- Job: the outer length of a scanner's floor bed. It carries a guide rail on top and a travel stop on its end face.
- Datum: outer end face, underside.
- Supports below at 50 and 330 mm from the end, then every 360 mm. They clamp to the beam's side with M8, at places set on site.
- Rail: 23 mm wide, on the centre line, M6 from 60 mm inward every 60 mm. Its seat is 100 mm above the underside.
- Stop: two M8 screws on the centre line, 25 and 75 mm up, 20 mm into the beam.
- The inner end, at 2,620 mm, butts against the next beam. The joint is set flush on site.
- Load: 1.2 kN from a guide block anywhere, and 3.2 kN outward on the stop, 150 mm up.
- Sag between supports below 0.02 mm. Dry room.
- 12 a year.

The clamps, the splice and the rail all need threads along the length, some at places that are only settled on site. A slotted profile gives them without drilling, so I saw the beam from anodised 50 × 100 mm 6063 profile with 8 mm grooves.

It stands on edge. With I ≈ 1.9 × 10⁶ mm⁴ a 1.2 kN block between supports 360 mm apart sinks it by 1,200 × 360³ / (48 × 70,000 × 1.9 × 10⁶) = 0.009 mm. Laid flat it has about a quarter of that stiffness, and would miss the 0.02 mm.

The profile's two core bores are 6.8 mm, the tapping size for M8, and lie 50 mm apart at 25 and 75 mm up. The stop's screws therefore need only a tap, 24 mm deep, at one end. The other end stays plain. The length is 2,620 mm.

The part in build123d (millimetres):

```python
"""End beam. It runs along z from its outer end at z = 0; x points up, and the underside lies at x = -50."""

from functools import cache
from typing import NamedTuple
from build123d import *

UP = (0, 0, 1)
DOWN = (0, 0, -1)
HANGING = (Align.CENTER, Align.CENTER, Align.MAX)
THREAD_PITCH = {2.5: 0.45, 3: 0.5, 4: 0.7, 5: 0.8, 6: 1, 8: 1.25, 10: 1.5, 12: 1.75, 16: 1.5, 20: 1.5, 25: 1.5}
CLEARANCE = {2.5: 2.9, 3: 3.4, 4: 4.5, 5: 5.5, 6: 6.6, 8: 9, 10: 11}
COUNTERBORE = {2.5: 5, 3: 6, 4: 8, 5: 10, 6: 11, 8: 15}
SUNK_HEAD = 2.24  # ISO 10642: head over thread
LEAD_IN = 0.5
DRILL_POINT = 0.3  # height of a drill's point over its diameter


class Holes(NamedTuple):
    """A row of like holes. kind: clear (counterbored by sink), sunk, tapped, reamed, seat (bored) or plain."""
    kind: str
    d: float
    spots: list
    depth: float
    way: tuple = DOWN
    sink: float = 0
    blind: bool = False
    fine: float = 0

    @property
    def pitch(self):
        return self.fine or THREAD_PITCH[self.d]

    @property
    def drill(self):
        if self.kind == "tapped":
            return round(self.d - self.pitch + 0.01, 1)
        return CLEARANCE[self.d] if self.kind in ("clear", "sunk") else self.d

    @property
    def drilled(self):
        """How deep the drill's full diameter goes."""
        return self.depth + self.blind * {"tapped": 3 * THREAD_PITCH.get(self.d, 0), "reamed": 1}.get(self.kind, 0)


def on(z, points):
    return [(x, y, z) for x, y in points]


GRID = 50
PROFILE_R = 3
CORE_BORE = 6.8  # core size of M8
CORES = (-GRID / 2, GRID / 2)
GROOVE, LIP, GROOVE_DEPTH = 8, 4.5, 16
CHAMBER_W, CHAMBER_DEPTH = 27, 9
PROFILE_WALL = 2.5
END_THREAD = 24
BEAM_L = 2620
BEAM_END = Holes("tapped", 8, on(0, [(x, 0) for x in CORES]), END_THREAD, UP)


def at(origin, z=UP, x=None):
    return Location(Plane(origin, x_dir=x, z_dir=z))


def cut_holes(*rows):
    for row in rows:
        with Locations(*[at(spot, -Vector(row.way)) for spot in row.spots]):
            Cylinder((row.d if row.kind == "tapped" else row.drill) / 2, row.depth, align=HANGING, mode=Mode.SUBTRACT)
            if row.sink:
                Cylinder(COUNTERBORE[row.d] / 2, row.sink, align=HANGING, mode=Mode.SUBTRACT)
            if row.kind == "sunk":
                Cone(row.d / 2, SUNK_HEAD * row.d / 2, (SUNK_HEAD - 1) * row.d / 2, align=HANGING, mode=Mode.SUBTRACT)
            if row.kind in ("seat", "reamed"):
                Cone(row.d / 2, row.d / 2 + LEAD_IN, LEAD_IN, align=HANGING, mode=Mode.SUBTRACT)
            if row.blind and row.kind != "seat":
                Cylinder(row.drill / 2, row.drilled, align=HANGING, mode=Mode.SUBTRACT)
                with Locations((0, 0, -row.drilled)):
                    Cone(0, row.drill / 2, DRILL_POINT * row.drill, align=HANGING, mode=Mode.SUBTRACT)


def plate(outline, thickness, *rows):
    with BuildPart() as part:
        extrude(outline, thickness)
        cut_holes(*rows)
    return part.part


@cache
def profile_section(cores=CORES):
    """Grooves round each core bore, four corner voids, and a void between two cores. The die's small radii are left off"""
    core, wing = GRID / 2 - GROOVE_DEPTH, GRID / 2 - CHAMBER_DEPTH
    groove = [(GROOVE / 2, GRID / 2), (GROOVE / 2, GRID / 2 - LIP), (CHAMBER_W / 2, GRID / 2 - LIP), (CHAMBER_W / 2, wing), (core - PROFILE_WALL, core)]
    void = [(GRID / 2 - core, core - PROFILE_WALL), (GRID / 2 - wing, wing - PROFILE_WALL), (GRID / 2 - wing, GRID / 2 - PROFILE_WALL)]
    void = [(x, -y) for x, y in void[::-1]] + void
    corner = GRID / 2 - PROFILE_WALL - wing
    with BuildSketch() as section:
        RectangleRounded(len(cores) * GRID, GRID, PROFILE_R)
        with Locations(*[Location((x, 0, 0), turn) for x in cores for turn in (0, 180)], Location((cores[0], 0, 0), 90), Location((cores[-1], 0, 0), -90)):
            Polygon(*groove[::-1], *[(-x, y) for x, y in groove], align=None, mode=Mode.SUBTRACT)
        if len(cores) > 1:
            Polygon(*void, *[(-x, -y) for x, y in void], align=None, mode=Mode.SUBTRACT)
        with GridLocations(cores[-1] - cores[0] + 2 * wing + corner, 2 * wing + corner, 2, 2):
            Rectangle(corner, corner, mode=Mode.SUBTRACT)
        with GridLocations(GRID, 0, len(cores), 1):
            Circle(CORE_BORE / 2, mode=Mode.SUBTRACT)
    return section.sketch


def profile(length, *rows):
    return plate(profile_section(), length, *rows)


result = profile(BEAM_L, BEAM_END)
```
